- One of four blocks that ring a vehicle's hull and lift at least 0.2 kg each, at 100 m. All four must be interchangeable. 100 a year.
- Datum: the deck, z = 0, and the vehicle's axis; the block's middle at 0 degrees, its ends at ±45.
- Hull: radius 80; a lug reaches radius 93 at -11.25 degrees.
- Shell inside: radius 136 at z = 40, 131 at z = 48. Two shell wells, radius 32, stand at radius 156, ±22.5 degrees.
- Round each well, feet and screws reach 47 mm from its axis and 11.4 mm up.
- From each well a 4.2 mm cable runs inward at z = 14 and rises at radius 87.
- Posts, 12 mm with washer, at radius 133, ±45 degrees.
- Standoff: 7 mm hexagon, 40 high, M4, at radius 108.
- Cameras above come down to z = 49, and in one of the four places to z = 41.6 at +15 degrees.

Lift depends on filling the room, so the block follows its neighbours closely. I mill it from closed-cell PVC foam of 160 kg/m³, from both sides, since it has hollows above and below.

Its body runs from radius 83 to 133, with scallops of 33.5 mm radius round the wells and notches for the lug and posts. It is 40 mm high at the edges and 48 in the middle, about 1 mm under the cameras. A channel 50 mm wide at 15 degrees drops to 40 mm for the low camera. All four blocks have it, so any block fits anywhere.

Underneath, 12 mm hollows clear the feet, and 10 mm grooves lead the cables to 8 mm notches beside the hull. An 8.5 mm hole passes the standoff; a 13 mm well sinks its washer and screw. About 290 cm³ remain, or 0.25 kg of lift.

CAD program (CadQuery, mm):

```python
"""Upper float. Its raised top stands back from the shell and the leads, and has a channel for the rear camera and a well for its screw"""

import math
import cadquery as cq

WALL = 2.5
POD_R = 156
PODS = [22.5 + 45 * k for k in range(8)]
SCALLOP_R = 29.5
POST_R = 133
POST_D = 11
CAMERAS = [(bearing, 106, 76, 47) for bearing in (0, 90, 270)] + [(150, 99, 70, 47)]  # the rear one is sunk, and stands aside from the tether
RODS = [33.75 + 90 * k for k in range(4)]
ROD_R = 86.5
FLOATS, FLOAT_IN, FLOAT_GAP, FLOAT_BOLT_R, FLOAT_HOLE = [45 + 90 * k for k in range(4)], 83, 2, 108, 8.5
UPPER_FLOAT_R = 133
UPPER_FLOAT_H = 40
FLOAT_TOP_IN, FLOAT_TOP_R, FLOAT_TOP_Z, FLOAT_CHANNEL_W = 87, 129, 48, 50
FLOAT_CHANNEL, FLOAT_SCALLOP_R = CAMERAS[3][0] - FLOATS[1], SCALLOP_R + WALL + 1.5
LUG_NOTCH_W = 18
LEAD_NOTCH_W = 8
FLOAT_SINK_D = 13
FLOAT_RELIEF_R, FLOAT_RELIEF_H, FLOAT_GROOVE_W, FLOAT_GROOVE_H = 49, 12, 10, 20
AIR_SLOT_R = 94


def cos(angle):
    return math.cos(math.radians(angle))


def float_outline(r, clear, height):
    """A quarter ring on +x that hugs the hull and two shell wells, with a notch for a post at each end and a hole for its standoff."""
    tip = FLOAT_GAP * cos(45)
    quarter = cq.Workplane("XY").polyline([(tip, 0), (tip + r, -r), (tip + r, r)]).close().extrude(height)
    lug = (
        cq.Workplane("XY")
        .center(ROD_R - 5, 0)
        .slot2D(10 + LUG_NOTCH_W, LUG_NOTCH_W)
        .extrude(height)
        .rotate((0, 0, 0), (0, 0, 1), RODS[0] - FLOATS[0])
    )
    return (
        cq.Workplane("XY")
        .circle(r)
        .circle(FLOAT_IN)
        .extrude(height)
        .intersect(quarter)
        .polarArray(POD_R, -PODS[0], 2 * PODS[0], 2)
        .circle(clear)
        .cutBlind(height)
        .polarArray(POST_R + 10, -45, 90, 2)
        .slot2D(20 + POST_D + 4, POST_D + 4)
        .cutBlind(height)
        .pushPoints([(FLOAT_BOLT_R, 0)])
        .circle(FLOAT_HOLE / 2)
        .cutBlind(height)
        .cut(lug)  # passes a cap's lug
    )


top = cq.Workplane("XY", origin=(0, 0, UPPER_FLOAT_H))
top_h = FLOAT_TOP_Z - UPPER_FLOAT_H

block = (
    float_outline(UPPER_FLOAT_R, FLOAT_SCALLOP_R, FLOAT_TOP_Z)
    .cut(top.circle(POD_R).circle(FLOAT_TOP_R).extrude(top_h))
    .cut(top.circle(FLOAT_TOP_IN).extrude(top_h))
    .cut(top.rect(2 * POD_R, FLOAT_CHANNEL_W).extrude(top_h).rotate((0, 0, 0), (0, 0, 1), FLOAT_CHANNEL))
    .cut(top.pushPoints([(FLOAT_BOLT_R, 0)]).circle(FLOAT_SINK_D / 2).extrude(top_h))
)

block = (
    block.polarArray(FLOAT_IN, -PODS[0], 2 * PODS[0], 2)
    .slot2D(2 * (AIR_SLOT_R - FLOAT_IN), LEAD_NOTCH_W)  # the motor leads rise in these
    .cutBlind(FLOAT_TOP_Z)
    .polarArray(POD_R, -PODS[0], 2 * PODS[0], 2)
    .circle(FLOAT_RELIEF_R)  # over the feet round the wells
    .cutBlind(FLOAT_RELIEF_H)
    .polarArray(POD_R, -PODS[0], 2 * PODS[0], 2)
    .rect(POD_R, FLOAT_GROOVE_W)  # over the motor leads
    .cutBlind(FLOAT_GROOVE_H)
)

result = block
```
